Three slotted light barriers on a fixed board tell the drive where the carriage is. This part moves with the carriage and interrupts them.

Origin: the carriage's centre at mid-travel, at the height of the flat underside that you can fix to. That underside runs from x = 4.5 to 25. The barriers stand below it at x = 10.5, with beams at y = −89, −22 and 29. Their bodies are 5 mm wide and their tops lie at z = −3.9. The slots are 2 mm wide, with floors at z = −6.7.

The front barrier must trip when the carriage has moved −51 mm and the rear one at +51 mm. The middle one must switch at mid-travel. There is no load beyond the carriage's own starts and stops. It must not touch a barrier anywhere, and it must block infrared light fully. 300 a year.

The beams fix the blade's two edges. The front one lies at −89 + 51 = −38 mm and the rear one at 29 − 51 = −22 mm, so the blade is 16 mm long. Its rear edge also meets the middle beam at mid-travel, so one blade serves all three.

Steel blocks the light at any thickness. I take 0.8 mm 304 stainless, which leaves 0.6 mm on each side in the 2 mm slot. The blade hangs 6.2 mm down: 2.3 mm into the slot, with 0.5 mm left above its floor.

A single bend, 0.8 mm inside radius, turns the sheet into a foot reaching 10.5 mm to the side. Two 2.9 mm holes in it take M2.5 button-head screws from below. Their heads end 2.2 mm under the carriage, well above the barriers.

The piece is laser-cut, bent once and tumbled.

CAD program (CadQuery, mm):

```python
"""Flag. Origin: the middle of the blade's length and thickness, at the foot's top face; from the carriage's datum that is x = 10.5, y = -30, z = 0."""

import cadquery as cq


def grid(xs, ys):
    return [(x, y) for x in xs for y in ys]


def both(value, about=0):
    return (about - value, about + value)


CLEARANCE = {2: 2.4, 2.5: 2.9, 3: 3.4, 4: 4.5, 6: 6.6}
FLAG_L = 16
FLAG_T = 0.8
FLAG_DROP = 6.2
FLAG_FOOT = 10.5
FLAG_R = 0.8
FLAG_HOLES = grid([6], both(4.5))

flag = (
    cq.Workplane("XZ")
    .moveTo(FLAG_FOOT, 0)
    .lineTo(FLAG_T / 2 + FLAG_R, 0)
    .tangentArcPoint((-FLAG_T / 2, -FLAG_T - FLAG_R), relative=False)
    .lineTo(-FLAG_T / 2, -FLAG_DROP)
    .lineTo(FLAG_T / 2, -FLAG_DROP)
    .lineTo(FLAG_T / 2, -FLAG_T - FLAG_R)
    .tangentArcPoint((FLAG_T / 2 + FLAG_R, -FLAG_T), relative=False)
    .lineTo(FLAG_FOOT, -FLAG_T)
    .close()
    .extrude(FLAG_L / 2, both=True)
    .copyWorkplane(cq.Workplane("XY"))
    .pushPoints(FLAG_HOLES)
    .hole(CLEARANCE[2.5], FLAG_T)
)

result = flag
```
